A tie rod turns each wheel of a four-wheel-steered delivery robot through an arm on top of the wheel's upright; left and right wheels are mirror images, and 100 arms are needed a year. From the kingpin axis, the flat seat on the upright reaches 20 mm inboard, 25 mm outboard and 41 mm fore and aft, with M8 threads 30 mm fore and aft, and an M12 ball-joint stud with a 26 mm collar screws down through the arm on the axis itself. The tie rod's M10 bolt stands 145 mm along the robot and 25 mm inboard, with the rod's eye centred 13 mm below the seat, and pushes or pulls across the robot with up to 1.9 kN, in rain and road salt.

All the fixings are parallel, so a flat arm will do. Without countersinks or steps, one piece turned over also serves the other side.

It is cut by laser from 10 mm S355, drilled at the fitted holes and zinc-plated. The root is a slot shape 40 mm wide that covers both screws. From there the arm tapers to a 15 mm radius round the tie rod's bolt.

The highest bending outside the clamped stud is at the nearer M8 hole: 1.9 kN × 115 mm = 219 N m. The section there, 40 mm wide less the hole, has a modulus of 2,640 mm³, which gives 83 MPa, plus about 30 in shear from the low rod eye, against a yield of 355.

The screw holes are 8.2 mm, a close fit, so they locate the arm. The stud's hole is 13 mm and leaves it free to find its thread. The tie rod's hole is 10.2 mm.

The model, in CadQuery:

```python
"""Steering arm. The origin is on the kingpin; turned over, it serves the other hand."""

from math import acos, atan2, cos, degrees, dist, radians, sin
import cadquery as cq

KINGPIN_INSET = 20
STEER_ARM_T, STEER_ARM_L, STEER_ARM_INSET, STEER_SCREW_Y = 10, 145, 25, 30  # the inner wheel turns further; arm and rod stay 40 degrees apart
CRANK_TIP_R = 15
CLEAR = {3: 3.4, 4: 4.5, 5: 5.5, 6: 6.6, 8: 9, 10: 11, 12: 13}
CLOSE = {5: 5.1, 6: 6.2, 8: 8.2}
SIDES = (1, -1)


def polar(centre, length, angle):
    return centre[0] + length * cos(radians(angle)), centre[1] + length * sin(radians(angle))


PIVOT_HOLE_D = 10.2

tip = (-STEER_ARM_INSET, STEER_ARM_L)
root = (0, STEER_SCREW_Y)

# Two rounds joined by their tangents
along = degrees(atan2(tip[1] - root[1], tip[0] - root[0]))
spread = degrees(acos((KINGPIN_INSET - CRANK_TIP_R) / dist(root, tip)))
right, left = along - spread, along + spread

# The left tangent meets the straight side of the kingpin slot
half = (left - 180) / 2
corner = polar(root, KINGPIN_INSET / cos(radians(half)), 180 + half)

arm = (
    cq.Workplane("XY", origin=(0, 0, -STEER_ARM_T / 2))
    .moveTo(KINGPIN_INSET, -STEER_SCREW_Y)
    .lineTo(KINGPIN_INSET, STEER_SCREW_Y)
    .threePointArc(polar(root, KINGPIN_INSET, right / 2), polar(root, KINGPIN_INSET, right))
    .lineTo(*polar(tip, CRANK_TIP_R, right))
    .threePointArc(polar(tip, CRANK_TIP_R, along), polar(tip, CRANK_TIP_R, left))
    .lineTo(*corner)
    .lineTo(-KINGPIN_INSET, -STEER_SCREW_Y)
    .threePointArc((0, -STEER_SCREW_Y - KINGPIN_INSET), (KINGPIN_INSET, -STEER_SCREW_Y))
    .close()
    .extrude(STEER_ARM_T)
)

result = (
    arm.faces(">Z")
    .workplane(origin=(0, 0, 0))
    .pushPoints([(0, 0)])
    .hole(CLEAR[12])
    .pushPoints([(0, side * STEER_SCREW_Y) for side in SIDES])
    .hole(CLOSE[8])
    .pushPoints([tip])
    .hole(PIVOT_HOLE_D)
)
```
